This is the top surface of a motion platform's deck. People walk on it, and a 1,000 kg cab is bolted through it.

Datum: the deck's centre.
- The welded frame beneath has six sides: three of 280 mm, 560 from the centre, and three of 830 mm, 401 from the centre.
- Under each long side, 381 mm from the centre, lie four M12 threads at ±280 and ±360 mm along the side.
- Behind the middle of each short side, 390 mm from the centre, lies an M16 thread for a lifting eye.
- The largest field without a rib is about 570 mm across. It is nearly a triangle round the deck's centre, with a rib 210 mm from the centre on each of its three long sides.
- The cab's cables must pass down through the deck and be clipped beneath it.
- Painted; 30 a year.

The frame carries the cab, so this plate has to close it, stiffen it and bear feet. S235 welds to the frame, and laser cutting makes the outline and the holes. The three for the eyes are drilled to size afterwards.

Thickness comes from the open field in the middle. A 1 kN person at its centre sinks an 8 mm plate by about 0.23 mm, even if its edges could turn freely on the ribs. At 4 mm it would be eight times as much, nearly 2 mm, and the floor would feel soft.

The outline follows the frame. Twelve 13.5 mm holes let M12 bolts through to the threads below. Three of 17.5 mm pass the M16 eyes. A 50 mm hole, 60 mm off centre, takes the cables, and nine more of 13.5 mm take their clips. All edges on both faces get a 0.5 mm chamfer, because hands meet them and paint runs thin on a sharp edge.

CAD program (build123d, mm):

```python
"""Deck plate."""

import math
from build123d import *

CLEAR = {4: 4.5, 5: 5.5, 6: 6.6, 8: 9, 10: 11, 16: 17.5}  # ISO 273 medium
EDGE_BREAK = 0.5  # chamfer on all edges of both faces
COS30 = math.cos(math.radians(30))
DECK_R, DECK_W, DECK_T = 560, 280, 8  # short side from the centre, its width, the plate
RIM = 40
LONG_SIDE_AT = DECK_R / 2 + DECK_W / 2 * COS30
DECK_HOLE, DECK_HOLE_X, SMALL_HOLE = 50, -60, 13.5  # holes for the payload's cables and their clips
SMALL_HOLES = [(170, 35), (170, 55), (285, 100)]  # radius and angle; each stands three times
PAYLOAD_HOLE = 13.5
PAYLOAD_X = (-360, -280, 280, 360)
BOSS_AT = 390
BOSS_THREAD = 16


def on_circle(across, count, start=0):
    return [(across / 2 * math.cos(a), across / 2 * math.sin(a)) for a in (math.radians(start + 360 * k / count) for k in range(count))]


def face_edges(part, *ends):
    """The edges of a piece's lowest (0) or highest (-1) face."""
    return [edge for end in ends for edge in part.faces().sort_by(Axis.Z)[end].edges()]


def turned_by(points, angles):
    return [tuple(Vector(*p).rotate(Axis.Z, a))[:2] for a in angles for p in points]


DECK_CORNERS = (60, 180, 300)
DECK_OUTLINE = turned_by([(-DECK_W / 2, -DECK_R), (DECK_W / 2, -DECK_R)], DECK_CORNERS)
DECK_HOLES = [p for radius, angle in SMALL_HOLES for p in on_circle(2 * radius, 3, angle)]
PAYLOAD_HOLES = turned_by([(x, RIM / 2 - LONG_SIDE_AT) for x in PAYLOAD_X], (0, 120, 240))
BOSSES = turned_by([(0, -BOSS_AT)], DECK_CORNERS)

with BuildPart() as plate:
    with BuildSketch():
        Polygon(*DECK_OUTLINE, align=None)
        with Locations((DECK_HOLE_X, 0)):
            Circle(DECK_HOLE / 2, mode=Mode.SUBTRACT)
        with Locations(*DECK_HOLES):
            Circle(SMALL_HOLE / 2, mode=Mode.SUBTRACT)
        with Locations(*PAYLOAD_HOLES):
            Circle(PAYLOAD_HOLE / 2, mode=Mode.SUBTRACT)
        with Locations(*BOSSES):
            Circle(CLEAR[BOSS_THREAD] / 2, mode=Mode.SUBTRACT)
    extrude(amount=DECK_T)
    chamfer(face_edges(plate, 0, -1), EDGE_BREAK)

result = plate.part
```
